This piece is the coat over the back, flanks and haunches of a small walking plush dog. Heights are from the floor and lengths from the rear hip axis, in mm.

It is sewn to:
- the coat of chest and shoulders, and the neck cloth, at an upright plane 55 ahead of the hip;
- the belly cloth, which ends 5 ahead of the hip, and the two rear leg sleeves, all at height 30. Each sleeve there is an oval of about 26 × 36, its middle 29 out from the dog's centre and 8 behind the hip;
- the tail sleeve at height 95, about 22 × 18, 5 behind the hip.

Under it lies a hard shell, up to 32 from the centre on each side, with its top at about 92. Between the rear legs the underside of the gearbox closes the belly at height 30; it is 34 wide, and its rear wall stands 15.5 behind the hip. The legs swing 12° each way below the shell.

The dog should have rounded haunches and a soft look. It is handled a lot, so seams are weak points. One per dog, 100,000 dogs a year.

I make the whole rear coat from one piece, so that no seam runs along the back or over a haunch, where hands grip. The cloth is short-pile plush, 1 mm thick without the pile. It is drawn as sewn, as if stretched over a former and trimmed upright at the chest seam, level at height 30, and round the foot of the tail.

A flat piece without darts can't take this form. From the middle of the back, 8 ahead of the hip, the cloth runs about 80 down to the hem, to both sides and behind. Lying flat, the edge of that half circle is π × 80 = 251 long, but the hem there measures only about 150, and plush can't shrink by the other 100. So the piece is cut flat, with two darts to take up the surplus, each about 55 long and 50 wide at the hem. They start at the rear hem, 18 to each side of the centre, and end beside the tail at a height of about 85. The back and the sides of the haunches stay free of seams.

The drawn edges are the seam lines, with no cloth beyond them to sew. So the flat piece is cut 6 larger at every seam and dart, and this edge is turned in. The hole for the tail is thus cut only 11 × 6, and its edge is snipped to 2 from the seam, so that it opens.

The former gives the torso a half width of 33.5 mm, so the cloth lies close over the hard shell. The haunches swell to about 42 mm on each side and run down into the ovals of the leg sleeves. The shell reaches only 32 there, so up to 42 - 1 - 32 = 9 under the cloth is empty, and limp plush would sink in. For rounded haunches a pad of soft wadding, up to 9 thick, must be glued to the shell on each side. It must not hang below the shell, where the legs swing. The piece ends at the foot of the tail, with an opening of about 23 × 18. With the seam at height 95, above the bend where back and tail meet, it would have to form the tail's root too. That root stands 3 high in front, 6 at the sides and 8 behind, so an opening of about 10 × 7 in the flat cloth, 27 round, would have to stretch to 63. I ask the designer of the tail sleeve to make it longer at its foot by those 3 to 8. The seam lies in the bend, so it is sewn twice. Shallow folds are drawn into flanks and haunches for the soft look. Cloth that is cut flat won't keep them in just these places, but falls into folds of its own as the legs swing. The underside stays open for the belly cloth. That cloth doesn't reach the rear hem: between the two sleeves about 37 of it meets no other cloth, and would hang loose 4 behind the gearbox. So the piece has a flap there, 30 wide and about 12 long, which is turned in: 4 cross the gap, and 8 run up the gearbox's rear wall and are glued to it. At that width it stays clear of the legs, and the 3 to 4 of hem left at each end are held by the seams of dart and sleeve. The pile side meets the wall, so the pile is shorn off there. The flap is glued first, while the coat hangs down behind; then the coat is turned up over the back. The drawing still lacks the wadding pads.

The part in build123d (millimetres):

```python
"""Rump panel. The dog faces -y, and its left side is +x. z is the height from the floor; the rear hip axis lies at y = 43."""

import math
from functools import cache
from build123d import *

PLUSH = 1  # thickness of the short-pile cloth; the pile itself is left off
BELLY_Z = 30
PANEL_SEAM_Y = -12  # chest panel and rump panel meet behind the shoulders
TOP_Z = 95  # clear of the back
SEAM_R, SEAM_DEPTH = 1.4, 0.7  # the crease that a seam or dart draws into the pile
DART_X, DART_Z = 18, range(25, 86, 5)  # each dart's distance from the middle; its heights, from just below the hem to beside the tail
BOX_REAR_Y = 58.5  # the gearbox's rear wall, to which the flap is glued
FLAP_HALF, FLAP_TOP = 15, 38  # half width, and height of the upper edge
LEG_SEAM_Z = (8, 56)
SOLE_SEAM_Z = 4
TORSO = [(22, 0, 9, 29, 52, 4.5), (32, 0, 9, 32.5, 55, 4.5), (46, 0, 7.5, 33.5, 58, 4), (60, 0, 6.5, 33.5, 60, 3.6), (73, 0, 6, 32, 60, 3.4),
         (84, 0, 6, 26, 54, 3), (91, 0, 7, 14, 40, 2.5), (93, 0, 7, 0, 0, 2.2)]
FLANK_FOLDS = [((35, 0, 25), (35, 16, 25), 4, 9), ((35, -5, 34), (35, -6, 60), 1.5, 3.5),
               ((35, 10, 38), (33, 17, 66), 1.5, 3.5)]  # from, to, depth, width
FRONT_LEG = [(0, 27.5, -28.5, 0, 0, 3), (0.3, 27.5, -28.5, 10.5, 4.5, 3), (1.8, 27.5, -28.5, 13.5, 10.5, 2.8), (5, 27.5, -28, 15, 14.5, 2.5),
             (10, 27.5, -27.5, 15, 15.5, 2.2), (16, 26, -26, 12.5, 14.5, 2.2), (22, 25, -25.5, 11.5, 14, 2.3), (29, 24, -25.5, 13, 14.5, 2.3),
             (38, 23, -27, 14, 16.5, 2.3), (50, 22, -28, 14.5, 17, 2.2), (60, 19, -28, 13, 15, 2), (68, 15, -28, 9, 10, 2), (72, 13, -28, 0, 0, 2)]
REAR_LEG = [(0, 29, 42, 0, 0, 3), (0.3, 29, 42, 11, 5.5, 3), (1.8, 29.5, 43, 14, 13, 3), (5, 30, 45.5, 15.5, 19.5, 3), (10, 30, 48, 15.5, 22, 2.7),
            (16, 30, 51.5, 14, 20, 2.3), (22, 29, 52, 13.5, 18, 2.3), (29, 29, 51.5, 13, 17.5, 2.3), (38, 27, 47.5, 15, 20, 2.3),
            (50, 24.5, 43.5, 16, 21.5, 2.3), (62, 21, 41, 15, 20, 2.2), (74, 16, 40, 12, 15, 2), (80, 13, 40, 0, 0, 2)]
FRONT_FOLDS = [((31, -38, 31), (37, -20, 21), 1.8, 2.6), ((27, -39, 17), (38, -29, 14), 1.2, 2.4), ((35, -36, 48), (37, -27, 34), 1.4, 3)]
REAR_FOLDS = [((40, 38, 37), (42, 56, 21), 2, 3), ((36, 35, 19), (42, 52, 14), 1.2, 2.6), ((40, 40, 54), (41, 55, 38), 1.4, 3)]
FRONT_STRIDE, REAR_STRIDE = 7.5, -3  # how far the left paws stand behind their middle place; the right ones stand opposite
TAIL = [(80, 0, 47, 12.5, 10, 2), (90, -0.5, 47, 11.5, 9, 2), (104, -3.5, 49, 9.5, 8.5, 2), (120, -6.5, 51, 9, 8.5, 2), (131, -9, 50.5, 8, 8, 2),
        (138, -11, 47, 5.5, 5.5, 2), (141, -12, 46, 0, 0, 2)]


def toward(start, distance, angle):
    return start[0] + distance * math.cos(math.radians(angle)), start[1] + distance * math.sin(math.radians(angle))


def turned(count):
    return [2 * math.pi * k / count for k in range(count)]


def eased(rows, first=None, last=None):
    """The smooth curve through the rows, as a function of the share of its length; first and last are its slopes at the ends."""
    steps = [math.dist(a[:5], b[:5]) for a, b in zip(rows, rows[1:])]
    rates = [[(v - u) / h for u, v in zip(a, b)] for a, b, h in zip(rows, rows[1:], steps)]
    slopes = [first or rates[0], *rates[1:], last or rates[-1]]
    for _ in range(12):
        for k in range(1, len(steps)):
            h, g = steps[k - 1], steps[k]
            slopes[k] = [(3 * (g * p + h * q) - g * m - h * n) / (2 * (h + g))
                         for p, q, m, n in zip(rates[k - 1], rates[k], slopes[k - 1], slopes[k + 1])]

    def row(share):
        s, k = share * sum(steps), 0
        while k < len(steps) - 1 and s > steps[k]:
            s, k = s - steps[k], k + 1
        t, h = s / steps[k], steps[k]
        return [(1 + 2 * t) * (1 - t) ** 2 * a + t * (1 - t) ** 2 * h * p + t * t * (3 - 2 * t) * b + t * t * (t - 1) * h * q
                for a, b, p, q in zip(rows[k], rows[k + 1], slopes[k], slopes[k + 1])]

    return row


def hoop(ring, flat=False):
    """A closed curve through a ring of points; one that ends a form is laid flat."""
    if flat:
        middle = sum(ring, Vector()) / len(ring)
        normal = sum(((a - middle).cross(b - middle) for a, b in zip(ring, ring[1:] + ring[:1])), Vector()).normalized()
        ring = [p - normal * (p - middle).dot(normal) for p in ring]
    return Wire([Edge.make_spline(ring, periodic=True, parameters=list(range(len(ring) + 1)))])


def form(rows, inset=0, folds=(), shift=None, taper=0, levels=26, around=32):
    """The sculpted form through rows, or what lies inset inside it. Folds are pressed into both flanks; shift(z) moves a level along y;
    taper shortens it toward the flanks, as draft."""
    tips = [None if row[3] else [0, 0, 0, *(way * size / math.hypot(*near[3:5]) for size in near[3:5]), 0]
            for row, near, way in ((rows[0], rows[1], 1), (rows[-1], rows[-2], -1))]
    row = eased(rows, *tips)
    fine = [row(k / (levels - 1)) for k in range(levels)]
    for end, near in ((0, 1), (-1, -2)):
        if tips[end]:
            fine[end][3:5] = [0.25 * size for size in fine[near][3:5]]
    grid = []
    for z, x, y, a, b, n in fine:
        reach = [(t, (abs(math.cos(t)) ** n + abs(math.sin(t)) ** n) ** (-1 / n)) for t in turned(around)]
        unit, y = [(r * math.cos(t), r * math.sin(t)) for t, r in reach], y + (shift(z) if shift else 0)
        grid.append([Vector(x + a * u, y + b * v * (1 - taper * abs(u)), z) for u, v in unit])

    def normal(i, j):
        if i in (0, levels - 1) and tips[-bool(i)]:
            return Vector(0, 0, 1 if i else -1)
        return (grid[i][(j + 1) % around] - grid[i][j - 1]).cross(grid[min(i + 1, levels - 1)][j] - grid[max(i - 1, 0)][j]).normalized()

    def pressed(point):
        point, total = Vector(abs(point.X), point.Y, point.Z), 0
        for a, b, depth, width in folds:
            a, run = Vector(a), Vector(b) - Vector(a)
            total += depth * math.exp(-((point - a - run * min(max((point - a).dot(run) / run.dot(run), 0), 1)).length / width) ** 2)
        return total

    for depth in (pressed, lambda point: inset):
        grid = [[p - normal(i, j) * depth(p) for j, p in enumerate(ring)] for i, ring in enumerate(grid)]
    return Solid.make_loft([hoop(ring, i in (0, levels - 1)) for i, ring in enumerate(grid)])


def first_hit(solid, start, way):
    """Where a ray meets the solid, and the normal there; None if it misses."""
    start, way = Vector(start), Vector(way)
    return next((hit for hit in solid.find_intersection_points(Axis(start, way)) if (hit[0] - start).dot(way) > 0), None)


def crease(solid, rays, inset):
    """The rod that presses a seam into a form, along the points at which the rays leave it. It runs out at both ends."""
    spots = [first_hit(solid, *ray) for ray in rays]
    path = [p + n * (SEAM_R + (0.2 if k in (0, len(spots) - 1) else -SEAM_DEPTH)) for k, (p, n) in enumerate(spots)]
    ways = [path[min(k + 1, len(path) - 1)] - path[max(k - 1, 0)] for k in range(len(path))]
    return Solid.make_loft([Wire.make_circle(SEAM_R + inset, Plane(p, x_dir=way.cross(n).cross(way), z_dir=way))
                            for p, way, (_, n) in zip(path, ways, spots)])


def sided(shape, side):
    return shape if side > 0 else shape.mirror(Plane.YZ)


def slab(low, high):
    return Solid.make_box(*(Vector(high) - Vector(low)), Plane(low))


def stride(front, side):
    return side * (FRONT_STRIDE if front else REAR_STRIDE)


@cache
def plain_leg(front, side, inset):
    """Drawn on the left for both sides. The paw's underside is a rocker."""
    lean = lambda z: stride(front, side) * math.cos(min(z / BELLY_Z, 1) * math.pi / 2) ** 2
    return form(FRONT_LEG if front else REAR_LEG, inset, FRONT_FOLDS if front else REAR_FOLDS, lean, levels=44, around=32)


@cache
def leg_form(front, side, inset):
    """With the seam round its sole, and the one down a front leg."""
    plain, (_, x, y, *_), (low, high) = plain_leg(front, side, 0), (FRONT_LEG if front else REAR_LEG)[3], LEG_SEAM_Z
    seams = [[((x, y + stride(front, side), SOLE_SEAM_Z), toward((0, 0), 1, angle)) for angle in range(-210, 121, 15)]]
    if front:
        seams.append([((x - z / 8, y, z), (0, -1, 0)) for z in range(low, high + 1, 4)])
    with BuildPart() as leg:
        add(plain_leg(front, side, inset))
        for rays in seams:
            add(crease(plain, rays, inset), mode=Mode.SUBTRACT)
    return sided(leg.part, side)


@cache
def tail_form(inset):
    return form(TAIL, inset, levels=24, around=12)


@cache
def body_form(inset):
    """Torso, shoulders and haunches as one form, with a dart on each side below the tail."""
    dart = crease(form(TORSO, 0, FLANK_FOLDS, levels=22, around=80), [((DART_X, 10, z), (0, 1, 0)) for z in DART_Z], inset)
    with BuildPart() as body:
        add(form(TORSO, inset, FLANK_FOLDS, levels=22, around=80))
        for side in (1, -1):
            for front in (True, False):
                add(leg_form(front, side, inset))
        add([dart, sided(dart, -1)], mode=Mode.SUBTRACT)
    return body.part


outer = body_form(0)
inner = body_form(PLUSH)
trim = slab((-60, PANEL_SEAM_Y, BELLY_Z), (60, 90, TOP_Z))
# The flap runs in from the rear hem to the gearbox, and up its wall
flap = (slab((-FLAP_HALF, BOX_REAR_Y, BELLY_Z - 1), (FLAP_HALF, 70, FLAP_TOP))
        - slab((-30, BOX_REAR_Y + PLUSH, BELLY_Z + PLUSH), (30, 80, FLAP_TOP + 10)))

# Drawn as sewn: the flat piece is cut 6 larger at every seam and dart

with BuildPart() as cloth:
    add(outer & trim)
    add(inner - flap, mode=Mode.SUBTRACT)
    add(tail_form(0), mode=Mode.SUBTRACT)  # the opening at the foot of the tail

result = cloth.part
```
